- Stays in a robot's flange, so that a gripper can be pushed over it and locked from the side.
- Datum: the robot's flange face. The flange has an M6 thread.
- The gripper's adapter lies against that face. It is 8.5 mm thick, with a 9 mm through hole on the bolt's axis.
- An M4 set screw with a 90° cone point crosses the hole. Its axis lies 5 mm below the flange face and passes 4.7 mm beside the bolt's axis.
- Tightening that screw must draw the adapter up against the flange.
- A collision pulls the bolt with 0.36 kN; the tightened screw with about 1.4 kN.
- The space below the adapter is free to 10 mm under the flange face.
- It is fitted with a hexagon key from below and locked and released many times.
- Dry indoor air. 2,000 a year.

The screw has to pull upward, so the head carries a 90° groove whose middle lies 4.4 mm below the flange. That is 0.6 mm short of the screw's axis, so the cone lands on the outer flank and lifts the adapter.

The head is 8.8 mm across, with 0.2 mm play in its hole and a 0.6 mm lead-in. It is 9 mm high, which leaves a solid land below the groove. The groove's floor is 6 mm in diameter. The 4 mm socket's drilling ends at 6 mm from the flange, beyond that floor, so it does not hollow out the neck.

The shoulder seats on the flange, with a 4.7 mm thread relief above it. There, 1.4 kN gives 1,400 / 17.3 = 81 MPa, on top of the bolt's own tightening.

The screw bears on one side of the head, though, about 4.2 mm off the axis and 6.6 mm below the flange, and on the 45° flank it pushes sideways as hard as it pulls. That bends the bolt with 1.4 × (4.2 + 6.6) = 15 N·m. The relief alone would see 15,000 / 10.2 = 1,470 MPa, more than the steel's 1,050 MPa or so, so the clamped shoulder has to carry it. The head tips over the shoulder's edge if the bolt clamps with less than (15 + 1.4 × 4.4) / 4.4 = 4.8 kN. It must therefore be tightened to 8 N·m, which gives about 8 / (0.2 × 6) = 6.7 kN. Even then the shoulder eases on the screw's side and leaves the relief a share of the bending, which I have not worked out.

I turn it from 42CrMo4, with thread and groove in one chucking so that they run true. It is hardened to 34 HRC against denting by the cone, then zinc plated.

The part in build123d (millimetres):

```python
"""Flange bolt. Its shoulder, on z = 0, seats on the robot's flange; the thread points to -z."""

from build123d import *

BOLT_HOLE_D = 9
LOCK_DEPTH = 5
BOLT_M, BOLT_L, BOLT_LEAD, BOLT_RELIEF_D, BOLT_RELIEF = 6, 8, 0.7, 4.7, 1.6  # M6 of ISO 9409-1-50-4-M6
BOLT_HEAD_D, BOLT_HEAD_H, BOLT_HEAD_LEAD = BOLT_HOLE_D - 0.2, 9, 0.6
BOLT_NECK_D, BOLT_NECK_W = 6, 2  # floor of the 90 degree groove
BOLT_GROOVE = LOCK_DEPTH - 0.6  # from the robot's flange to the groove's middle, short of the lock screw's axis
BOLT_KEY, BOLT_KEY_DEPTH, BOLT_KEY_DRILL = 4, 2.5, 3


def profile(*points):
    """A half section (radius, height), to be revolved about Z."""
    with BuildSketch(Plane.XZ) as section:
        with BuildLine():
            Polyline(*points, close=True)
        make_face()
    return section.sketch


def bolt_groove():
    """The groove in a flange bolt's head, from the flank next to the thread to the one that the lock screw bears on."""
    head, neck = BOLT_HEAD_D / 2, BOLT_NECK_D / 2
    low, high = BOLT_GROOVE - BOLT_NECK_W / 2, BOLT_GROOVE + BOLT_NECK_W / 2
    return [(head, low - head + neck), (neck, low), (neck, high), (head, high + head - neck)]


r, head = BOLT_M / 2, BOLT_HEAD_D / 2
with BuildPart() as bolt:
    shank = [(r - BOLT_LEAD, -BOLT_L), (r, BOLT_LEAD - BOLT_L), (r, -BOLT_RELIEF), (BOLT_RELIEF_D / 2, -BOLT_RELIEF), (BOLT_RELIEF_D / 2, 0)]
    revolve(profile((0, -BOLT_L), *shank, (head, 0), *bolt_groove(), (head, BOLT_HEAD_H), (0, BOLT_HEAD_H)), Axis.Z)
    chamfer(bolt.edges().group_by(Axis.Z)[-1], BOLT_HEAD_LEAD)
    with Locations((0, 0, BOLT_HEAD_H)):
        Hole(BOLT_KEY / 2, BOLT_KEY_DRILL)
    with BuildSketch(Plane.XY.offset(BOLT_HEAD_H)):
        RegularPolygon(BOLT_KEY / 2, 6, major_radius=False)
    extrude(amount=-BOLT_KEY_DEPTH, mode=Mode.SUBTRACT)

result = bolt.part
```
